- Holds the upright bearing sleeve of one wiper spindle on a truck's cab.
- Datum: the spindle's axis; x and y in the plane of the plate.
- Sleeve: 25 mm diameter, passing through, with a 32 mm shoulder that rests on the plate from above. It is steel and is joined for good.
- Cab bolts: two M8 at (-8, -55) and (45, -55) mm. Their head faces lie 7 mm below the sleeve's shoulder. Cab holes may be 1 mm out.
- Load: a frozen blade puts 2 kN on the spindle's lever, mostly along x and about 60 mm below the plate.
- Stones, rain and salt.
- 30,000 a year.

The load tilts the sleeve with 2 kN x 60 mm = 120 Nm. Across two bolts 53 mm apart that is about 2.3 kN each, so the plate between sleeve and bolts must be stiff.

It is drawn from 4 mm S355, which also welds well to the sleeve. An 8 mm flange runs round the edge, and a cone rises 5.5 mm to the sleeve's seat; both stiffen the sheet. The flange leans 4° and the corners are round, so it draws and strips cleanly.

The sleeve's hole is 25.3 mm. The bolt holes are 10 mm, which gives the M8 bolts 1 mm each way, and lie in 20 mm seats sunk by 1.5 mm. Three crescent windows round the cone are pierced last. Their tips are the weak spot: under a frozen blade they may yield locally, which a test must settle. The plate is coated with zinc flake after welding.

The part in CadQuery (millimetres):

```python
"""Right plate."""

import cadquery as cq
from math import radians, sin, tan

SEAT_LEAN = 50
PLATE_T, PLATE_R, FLANGE_H, FLANGE_LEAN = 4, 3.5, 8, 4
BOSS_R, BOSS_H, BOSS_LEAN = 19, 5.5, 57
WINDOW_R, WINDOW_W, WINDOW_L, WINDOW_ANGLE = 21, 8, 40, 25
BOLT_HOLE, BOLT_SEAT_D, BOLT_SEAT_H = 10, 20, 1.5  # for M8 cab bolts
RIGHT_PLATE = {"edge": [(-34, 40, 33), (-34, -17, 8), (-26, -26, 10), (-26, -73, 17), (69, -73, 15), (52, -12, 10), (36, -5, 12), (31, 40, 31)],
               "bolts": [(-8, -55), (45, -55)]}
SPIGOT_D = 25
PLATE_HOLE = SPIGOT_D + 0.3


def rounded(corners):
    """A polygon of (x, y, corner radius)."""
    outline = cq.Wire.makePolygon([cq.Vector(x, y, 0) for x, y, _ in corners], close=True)
    for x, y, radius in corners:
        corner = min(outline.Vertices(), key=lambda v: (v.Center() - cq.Vector(x, y, 0)).Length)
        outline = outline.fillet2D(radius, [corner])
    return outline


def emboss(disc_r, top, depth, lean, radius, skin):
    """A pressed round rise with a flat top, leaning sides and a round edge, grown by skin all over."""
    slope = tan(radians(lean))
    top_r = disc_r + (skin / sin(radians(lean)) - skin) * slope
    cone = cq.Solid.makeCone(top_r + depth * slope, top_r, depth, cq.Vector(0, 0, top + skin - depth))
    return cq.Workplane(obj=cone).faces(">Z").edges().fillet(radius + skin)


def dent(disc_r, floor, depth, lean, radius, skin):
    """The same, pressed downward."""
    return emboss(disc_r, -floor, depth, lean, radius, skin).mirror("XY")


def plate_form(skin, edge, bolts):
    rest = PLATE_T - skin
    lean = radians(FLANGE_LEAN)
    spread = (skin / sin(lean) + FLANGE_H) * tan(lean)  # of the flange's lower edge
    form = (
        cq.Workplane(obj=rounded(edge))
        .toPending()
        .offset2D(spread)
        .extrude(FLANGE_H + skin, taper=FLANGE_LEAN)
        .translate((0, 0, -FLANGE_H))
    )
    form = form.faces(">Z").edges().fillet(PLATE_R + skin)
    form = form.union(emboss(BOSS_R, BOSS_H, BOSS_H + 1 + skin, BOSS_LEAN, 3, skin))
    form = form.edges(cq.selectors.NearestToPointSelector((0, 0, skin))).fillet(3 + rest)
    for x, y in bolts:
        seat = dent(BOLT_SEAT_D / 2, PLATE_T - BOLT_SEAT_H, 4 + rest, SEAT_LEAN, 0.5, rest)
        form = form.cut(seat.translate((x, y, 0)))
        form = form.edges(cq.selectors.NearestToPointSelector((x, y, skin))).fillet(0.3 + skin)
    return form


def plate_windows():
    window = (
        cq.Workplane("XY")
        .moveTo(0, -WINDOW_L / 2)
        .threePointArc((WINDOW_W, 0), (0, WINDOW_L / 2))
        .close()
        .extrude(2 * BOSS_H, both=True)
        .edges("|Z")
        .fillet(PLATE_T / 2)
        .val()
    )
    return (
        cq.Workplane("XY")
        .polarArray(WINDOW_R, WINDOW_ANGLE, 360, 3)
        .eachpoint(lambda loc: window.moved(loc))
    )


def pivot_plate(edge, bolts):
    plate = plate_form(PLATE_T, edge, bolts).cut(plate_form(0, edge, bolts))
    plate = plate.cut(plate_windows())
    plate = plate.cut(cq.Workplane("XY").circle(PLATE_HOLE / 2).extrude(2 * BOSS_H, both=True))
    return plate.cut(cq.Workplane("XY").pushPoints(bolts).circle(BOLT_HOLE / 2).extrude(2 * BOSS_H, both=True))


result = pivot_plate(**RIGHT_PLATE)
```
